We need 40 a year of the wall that keeps petrol vapour in a drone's tank bay away from its batteries, and that also holds the front ends of two wing rails pulling up with 800 N together. Taking the middle of the hull's inner floor as datum, the hull is 397 mm wide inside at 157.5 mm up, leans in 1.5° above and below that, and is 268 mm high with 23.5 mm corners; 14 x 9 mm longerons pass along each side at 157.5 up, 14 mm square rails at 170 out and 223.5 up, and 6 mm keelsons, 36 high, at 138 out. Above the longerons the hull is a lift-off hatch, 0.5 mm roomier all round, which closes on the wall's edge with 1 mm foam tape squeezed to 0.65. Seven cable grommets for 20 mm holes sit 181.5 up at 0, ±77, ±103 and ±129, and at 101.5 up four electrical units hang on vertical pairs of M4 screws, 60 apart at ±70 and 52 apart at ±118.

A vapour wall can't have lightening windows, so weight has to come from the material. Birch plywood 4 mm thick is light, bonds well and is stiff enough to carry the small units. Two-pack polyurethane varnish seals it against petrol, in which common one-pack varnish can soften.

The rails set the main load: 400 N each on an edge 14 mm wide and 4 mm thick is about 7 MPa in bearing, before the glue helps.

Everything is cut in one laser pass, so the rail holes, longeron notches and keelson slots line up without a drilling jig. The rail holes are 14.2 mm square and the longeron notches 9.2 mm high, giving a thin gap for adhesive. Cables pass only through the seven 20 mm holes, where grommets can be sealed. The M4 holes are 4.5 mm for screws and nuts; these eight pierce the vapour wall too, so each screw's head is bedded in petrol-proof sealant.

The part in CadQuery (millimetres):

```python
"""Front frame. A closed wall between the tank's bay and the batteries'; the leads are sealed into its grommets.

x runs across the hull and y up from the ground, so the middle of the hull's inner floor is at x = 0, y = 468.5.
"""

import math
import cadquery as cq

BOTH = (1, -1)
BOND = 0.15
CLEAR = {3: 3.4, 4: 4.5, 5: 5.5, 6: 6.6}
DRAFT = 1.5  # of the formed and moulded shells; the hull's sides have it too
LEAN = math.tan(math.radians(DRAFT))
FRAME_T = 6
BULKHEAD_WALL = 4
BELLY_Z, SEAM_Z, HULL_TOP, HULL_HALF, HULL_R = 467, 626, 738, 200, 25
HULL_WALL = 1.5
LONGERON_W = 14
LONGERON_T = 9
FRAME_LEAD_X, FRAME_LEAD_Z = (77, 103, 129), 650  # grommets in the front frame, to each side of a middle one
BEAM_L = 270
BEAM_Z = BELLY_Z + HULL_WALL
KEELSON_H = 36
KEELSON_X = BEAM_L / 2 + BOND + FRAME_T / 2
LUG_REACH = 8
FRAME_UNITS = {"Servo regulator": ((34, 44, 20), (70, 570)), "Servo fuse block": ((26, 36, 18), (118, 570))}  # one of each for each side, on the front frame
MOUNT_X = 170
WING_RAIL = 14
WING_RAIL_TOP = 699
LEAD_HOLE = 20

inset = HULL_WALL + BOND
half, low, high = HULL_HALF - inset, BELLY_Z + inset, HULL_TOP - inset
side = [(half - LEAN * (SEAM_Z - low), low), (half, SEAM_Z), (half - LEAN * (high - SEAM_Z), high)]


def lug_points(size):
    return [(0, s * (size[1] / 2 + LUG_REACH)) for s in BOTH]


FRAME_LEADS = [(x, FRAME_LEAD_Z) for x in (0, *[s * x for s in BOTH for x in FRAME_LEAD_X])]
UNIT_HOLES = [(s * x, z + v) for size, (x, z) in FRAME_UNITS.values() for s in BOTH for _, v in lug_points(size)]


def rect_cutters(points, width, height):
    return cq.Workplane("XY").pushPoints(points).rect(width, height).extrude(BULKHEAD_WALL, both=True)


def round_cutters(points, diameter):
    return cq.Workplane("XY").pushPoints(points).circle(diameter / 2).extrude(BULKHEAD_WALL, both=True)


# The hull's inner section, with notches for the longerons and holes for the wing rails.
frame = (
    cq.Workplane("XY")
    .polyline(side + [(-x, z) for x, z in side[::-1]])
    .close()
    .extrude(BULKHEAD_WALL / 2, both=True)
    .edges("|Z")
    .edges("<Y or >Y")
    .fillet(HULL_R - inset)
    .cut(rect_cutters([(s * half, SEAM_Z) for s in BOTH], 2 * (LONGERON_W + 0.3), LONGERON_T + 0.2))
    .cut(rect_cutters([(s * MOUNT_X, WING_RAIL_TOP - WING_RAIL / 2) for s in BOTH], WING_RAIL + 0.2, WING_RAIL + 0.2))
)

result = (
    frame
    .cut(rect_cutters([(s * KEELSON_X, BEAM_Z) for s in BOTH], FRAME_T + 0.4, 2 * (KEELSON_H + BOND)))
    .cut(round_cutters(FRAME_LEADS, LEAD_HOLE))
    .cut(round_cutters(UNIT_HOLES, CLEAR[4]))
)
```
